At the operator's end of a benchtop sampling robot, one upright frame member joins base, axis beam and housing covers; 60 are needed a year. From its lower corner on the wall's side (mm across, mm up), the 60 x 15 beam is centred at (38.5, 229.5), with M5 screws 20 to either side and a 5 mm dowel between. A buffer with an M3 stud at (58.5, 258) pushes square to the plane with 86 N, and a shelf takes M4 screws at (38.5, 378) and (103.5, 378). M5 screws rise from the base at 28.5 and 168.5. M3 screws hold the wall at heights 238, 393 and 560, the rear cover, 197 away, at 20, 293 and 530, and the top cover, 587 up, at 22.5, 35.5, 122.5 and 186.5. End covers and cheeks need M4 screws 9.5 and 187.5 across, at heights 15, 332, 359 and 144, 405, 574. Cables pass through.

All four edges take screws, so the plate must be thick enough to tap: 10 mm leaves 2.5 mm beside an M5 thread. It is milled from 6061 plate, and the edge holes are drilled in a jig.

A solid plate would weigh 3.1 kg. Large openings with 8 mm corners take out about 2 kg and let cables and hands through. What stays is a frame with uprights 20.5 mm wide, which hold the two columns of M4 screws, and a bridge for beam and buffer.

The buffer's push is the load that bends it. The upright nearer the buffer takes about 72 % of 86 N, 234 mm above the foot of the lowest opening: 62 x 234 / (20.5 x 10² / 6) = 42 MPa, against a yield of about 270, even without help from the covers.

The beam's screw heads are sunk 5.5 mm and the shelf's are countersunk, so the outer face stays flat for the cheeks.

The part in CadQuery (millimetres):

```python
"""Near end plate. The brief's corner lies at x = 1.5, z = 20; x runs across, z up, and the outer face is at y = 3."""

import cadquery as cq

PX = (1, 0, 0)
NX = (-1, 0, 0)
PZ = (0, 0, 1)
NZ = (0, 0, -1)
PITCH = {2.5: 0.45, 3: 0.5, 4: 0.7, 5: 0.8, 6: 1, 6.35: 0.907, 10: 1}  # 6.35: 1/4-28 flat-bottom fluid port; 10: M10 x 1
CLEAR = {2.5: 2.9, 3: 3.4, 4: 4.5, 5: 5.5, 10: 10.5}
SINK = {3: 6, 4: 8, 5: 10}  # counterbores
CONE = {3: 6.72, 4: 8.96, 5: 11.2}  # countersinks, ISO 10642
SHEET = 1.5
DOWEL_D = 5
ARM_Z = 309
DEPTH = 200
TOP = 610
DECK = 20
PLATE = 10
NEAR = 3
INNER_X = (SHEET, DEPTH - SHEET)
PLATE_TOP = TOP - SHEET
PLATE_WINDOWS = [((22, 178), (44, 230)), ((80, 178), (248, 384)), ((22, 178), (412, 588))]
NEAR_WINDOW = ((22, 100), (296, 384))
PLATE_FEET_X = (30, 170)
SIDE_X = (11, DEPTH - 11)  # screws through the plate's uprights
WALL_SCREW_Z = (258, 413)
FLANGE_SCREW_Z = 580
TOP_SCREW_X = (24, 37, 124, 188)
REAR_SCREW_Z = (40, 313, 550)
COVER_SCREW_Z = (35, 352, 379)
CHEEK_SCREW_Z = (164, 425, 594)
BEAM_Z = (242, 257)
BEAM_SCREW_X, BEAM_DOWEL_X, BEAM_MID_Z = (20, 60), 40, sum(BEAM_Z) / 2
CARRIAGE_T = 10
SEAT_H = 26
CARRIAGE_Z = (-SEAT_H - CARRIAGE_T, -SEAT_H)
X_BUFFER = (60, ARM_Z + sum(CARRIAGE_Z) / 2)
SHELF_SCREWS = [(40, 398), (105, 398)]


def tap(body, points, way, m, depth):
    """Blind tapped holes: the core hole goes three pitches deeper and ends in the drill's point."""
    core, end = (m - PITCH[m]) / 2, depth + 3 * PITCH[m]
    tool = (
        cq.Workplane("XZ")
        .polyline([(0, 0), (m / 2, 0), (m / 2, -depth), (core, -depth), (core, -end), (0, -end - 0.6 * core)])
        .close()
        .revolve(360, (0, 0), (0, 1))
        .val()
    )
    normal = tuple(-c for c in way)
    for p in points:
        body = body.cut(tool.moved(cq.Plane(origin=p, normal=normal).location))
    return body


def pad(u, v):
    """A block of the plate's thickness between limits in x and z."""
    return (
        cq.Workplane("XY")
        .box(u[1] - u[0], PLATE, v[1] - v[0])
        .translate((sum(u) / 2, middle, sum(v) / 2))
    )


top = PLATE_TOP - SHEET
middle = NEAR + PLATE / 2

# The plate with its openings
plate = pad(INNER_X, (DECK, top))
for x, z in [*PLATE_WINDOWS, NEAR_WINDOW]:
    plate = plate.cut(pad(x, z).edges("|Y").fillet(8))

# The holes for beam, buffer and shelf, and those through the uprights, from the outer face
plate = (
    plate.copyWorkplane(cq.Workplane("XZ", origin=(0, NEAR, 0)))
    .pushPoints([(x, BEAM_MID_Z) for x in BEAM_SCREW_X])
    .cboreHole(CLEAR[5], SINK[5], 5.5)
    .pushPoints([(BEAM_DOWEL_X, BEAM_MID_Z)])
    .hole(DOWEL_D)  # reamed for the dowel
    .pushPoints(SHELF_SCREWS)
    .cskHole(CLEAR[4], CONE[4], 90)
    .pushPoints([X_BUFFER])
    .hole(3)
    .pushPoints([(x, z) for x in SIDE_X for z in COVER_SCREW_Z])
    .hole(CLEAR[4])
    .pushPoints([(x, z) for x in SIDE_X for z in CHEEK_SCREW_Z])
    .hole(4)
)

# The edge holes
plate = tap(plate, [(x, middle, DECK) for x in PLATE_FEET_X], PZ, 5, 15)
plate = tap(plate, [(INNER_X[0], middle, z) for z in (*WALL_SCREW_Z, FLANGE_SCREW_Z)], PX, 3, 6.5)
plate = tap(plate, [(INNER_X[1], middle, z) for z in REAR_SCREW_Z], NX, 3, 6)
plate = tap(plate, [(x, middle, top) for x in TOP_SCREW_X], NZ, 3, 6.5)

result = plate
```
